- Mounts a welding torch's crash sensor on a robot and insulates the two from each other.
- Datum: the face of the robot's flange, ISO 9409-1-40-4-M6: 50 mm rim, four M6 threads on a 40 mm circle at 45° to the top, one 6 mm dowel at the top of that circle.
- Sensor: a 94 mm flat face with a recess 60 mm across and 5 mm deep. Four M5 screws come from the sensor's side on a 40 mm radius, at 60°, 120°, 240° and 300° from the top. A 4 mm dowel stands out at 180° on the same radius.
- The sensor is removed and refitted while this part stays on the robot.
- Crash at the nozzle, 534 mm ahead: 85 N sideways, or 450 N backward at 35 mm off the axis.
- Damp, shaking, welding nearby.
- Needed: 400 a year.

An insulating part that also sets the tool point must be stiff and hold its size in damp, so I turn it from phenolic laminate.

A recess 2 mm deep centres it on the robot's 50 mm rim. Four countersunk M6 screws hold it, sunk below the hub's face. The hub stands only 3 mm into the sensor's 5 mm recess, so 2 mm of air keeps the robot's screws off the sensor.

Threads cut in laminate would wear each time the sensor comes off. The M5 screws therefore go into metal inserts, pressed in from the robot's side. Each has a flange that the screw pulls against the laminate. A side crash makes 85 N x 0.534 m = 45 N m, or 330 N a screw. On the flange's 43 mm² that adds under 8 MPa. The rim is 7 mm thick, and the inserts end short of its rear face. A reamed hole takes the sensor's dowel.

CAD program (build123d, mm):

```python
"""Wrist adapter A. Z runs back toward the robot, whose flange face lies at z = 71; X is up."""

import math
from typing import NamedTuple
from build123d import *

class Turned(NamedTuple):
    """The outline of a turned piece: corners (diameter, z) with z rising. A third item breaks the corner: C(chamfer)."""

    outside: list
    inside: list = ()
    threads: list = ()


class Holes(NamedTuple):
    """Like holes. Each place lies in a mouth, its Z pointing out of the material."""

    name: str
    places: list
    d: float
    depth: float
    pitch: float = 0  # tapped, to that depth
    core: float = 0  # depth of the tap drill
    reamed: bool = False
    counterbore: tuple = ()  # diameter, depth
    countersink: float = 0
    cone: bool = False  # something seats in the 118 degree point of its drill


def C(size):
    return "chamfer", size


def rear(x, y, z):
    """A place on a face that looks toward +Z."""
    return Pos(x, y, z)


def front(x, y, z):
    """A place on a face that looks toward -Z."""
    return Pos(x, y, z) * Rot(180, 0, 0)


def polar(radius, angle):
    return radius * math.cos(math.radians(angle)), radius * math.sin(math.radians(angle))


def spaced(count, first=0):
    return [first + 360 / count * k for k in range(count)]


SLIP = 0.05  # play of a pilot or a slide, on the diameter
PRESS = 0.04  # interference of the inserts' press fit, on the radius
GAP = 0.1  # play of the hub in the sensor's recess, on the diameter
LEAD_IN = 0.8  # chamfer in the mouth of a fitted hole, on the diameter
DOWEL_PLAY = 0.02  # of a reamed hole that a dowel slides in
POINT = math.tan(math.radians(31))  # height of a 118 degree drill's point, for each mm of radius
HOUSING_A_D = 94
PLATE_A_END = 66
ADAPTER_A_END = 73
RIM_SCREW_R = 40
INSERT_A = (7.5, 5.5, 10.5, 1)  # flanged threaded insert M5: diameter, length, and its flange's
MOUNT_A_DOWEL = polar(RIM_SCREW_R, 180)
MOUNT_A_SCREWS = [polar(RIM_SCREW_R, angle) for angle in (60, 120, 240, 300)]
WRIST_D, WRIST_CIRCLE, WRIST_Z = 50, 40, 71  # robot flange ISO 9409-1-40-4-M6, taken by its rim
HUB_D, HUB_Z = 60, 63  # diameter of the sensor's recess, and the face of the hub that enters it
ADAPTER_A = Turned(
    outside=[(HUB_D - GAP, HUB_Z, C(0.5)), (HUB_D - GAP, PLATE_A_END), (HOUSING_A_D, PLATE_A_END), (HOUSING_A_D, ADAPTER_A_END, C(0.6))],
    inside=[(20, HUB_Z), (20, WRIST_Z), (WRIST_D + SLIP, WRIST_Z), (WRIST_D + SLIP, ADAPTER_A_END, C(0.4))])
ADAPTER_A_INSERT_HOLES = Holes("insert holes", [rear(x, y, ADAPTER_A_END) for x, y in MOUNT_A_SCREWS], INSERT_A[0] - 2 * PRESS, ADAPTER_A_END - PLATE_A_END, reamed=True,
                               counterbore=(INSERT_A[2] + 0.5, ADAPTER_A_END - PLATE_A_END - INSERT_A[1] + INSERT_A[3] - 0.2))
ADAPTER_A_CLOCK_HOLE = Holes("dowel hole", [front(*MOUNT_A_DOWEL, PLATE_A_END)], 4 + DOWEL_PLAY, ADAPTER_A_END - PLATE_A_END, reamed=True, countersink=4 + LEAD_IN)
ADAPTER_A_WRIST_HOLES = Holes("wrist screw holes", [front(*polar(WRIST_CIRCLE / 2, angle), HUB_Z) for angle in spaced(4, 45)], 6.6, WRIST_Z - HUB_Z, countersink=15)
ADAPTER_A_DOWEL_HOLE = Holes("wrist dowel hole", [rear(WRIST_CIRCLE / 2, 0, WRIST_Z)], 6, 5.5, reamed=True, countersink=6 + LEAD_IN)


def section(outline):
    """Half of a turned piece's section, to be revolved about Z."""
    bore = outline.inside or [(0, outline.outside[0][1])]
    if bore[-1][0] == 0:
        bore = [*bore, (0, outline.outside[-1][1])]
    corners = [*outline.outside, *reversed(bore)]
    with BuildSketch(Plane.XZ) as half:
        with BuildLine():
            Polyline([(corner[0] / 2, corner[1]) for corner in corners], close=True)
        make_face()
        for d, z, (kind, size) in (corner for corner in corners if len(corner) == 3):
            vertex = half.vertices().sort_by_distance((d / 2, z))[0]
            chamfer(vertex, size) if kind == "chamfer" else fillet(vertex, size)
    return half.sketch


def drill(*groups):
    """Cuts holes into the piece that is being built."""
    for holes in groups:
        steps = [(holes.d, holes.depth), *([(holes.d - holes.pitch, holes.core)] if holes.core > holes.depth else []), *([holes.counterbore] if holes.counterbore else [])]
        for d, depth in steps:
            with Locations(*[place * Pos(0, 0, (1 - depth) / 2) for place in holes.places]):
                Cylinder(d / 2, depth + 1, mode=Mode.SUBTRACT)
        if holes.cone:
            with Locations(*[place * Pos(0, 0, -holes.depth) for place in holes.places]):
                Cone(0, holes.d / 2, POINT * holes.d / 2, align=(Align.CENTER, Align.CENTER, Align.MAX), mode=Mode.SUBTRACT)
        if holes.countersink:
            with Locations(*holes.places):
                Cone(holes.d / 4, holes.countersink / 2, holes.countersink / 2 - holes.d / 4, align=(Align.CENTER, Align.CENTER, Align.MAX), mode=Mode.SUBTRACT)
                Cylinder(holes.countersink / 2, 2, align=(Align.CENTER, Align.CENTER, Align.MIN), mode=Mode.SUBTRACT)


def plain(outline, *holes):
    """A turned piece with its drilled holes."""
    with BuildPart() as piece:
        revolve(section(outline), Axis.Z)
        drill(*holes)
    return piece.part


result = plain(ADAPTER_A, ADAPTER_A_INSERT_HOLES, ADAPTER_A_CLOCK_HOLE, ADAPTER_A_WRIST_HOLES, ADAPTER_A_DOWEL_HOLE)
```
